A children's robot listens through a small hole in its chest wall. This part holds the microphone capsule behind that hole and keeps shell noise and sound from inside the body away from it.

Datum: the flat floor of the pocket in the chest wall.
- Pocket: round, 6.4 mm across at the floor, 6.5 mm at its mouth, 3.6 mm deep, open to the inside of the body.
- Sound hole: 1.6 mm, in the middle of the floor.
- Capsule: 4 mm across, 1.5 mm thick, listening face towards the hole, two leads at its back.
- Both fits must hold by themselves, in drops too, and go together by hand.
- Motors and a 5 W loudspeaker run in the same figure.
- Indoors, 5 to 35 °C.
- 50,000 a year.

Holding, sealing and damping all ask for something soft, so one silicone piece does the three without cement or clip. It is pressed in a mould from a weighed charge.

The outside is 6.6 mm, 0.2 mm over the pocket at its floor and 0.1 mm at the mouth, so it seals all round and stays in. A 0.3 mm chamfer on the front edge leads it in. The capsule's seat is 3.65 mm for a 4 mm capsule; the rubber stretches over it and grips. In the pocket, about 1.2 mm of silicone is left around the capsule as damping.

A 1.2 mm floor keeps the capsule off the chest wall, with a 1.6 mm hole that continues the wall's own. The length of 3.6 mm fills the pocket and leaves a 0.9 mm collar behind the capsule, which keeps it from backing out while the leads pass freely.

The part in CadQuery (millimetres):

```python
"""Microphone boot."""

import cadquery as cq

BOOT_D = 6.6
BOOT_L = 3.6

MIC_D = 4


def make_microphone_boot():
    """z = 0 is its front, against the wall.."""
    return (
        cq.Workplane("XY")
        .circle(BOOT_D / 2)
        .extrude(BOOT_L)
        .faces("<Z")
        .edges()
        .chamfer(0.3)
        .faces(">Z")
        .workplane()
        .cboreHole(2 * 0.8, MIC_D - 0.35, BOOT_L - 1.2)
    )


result = make_microphone_boot()
```
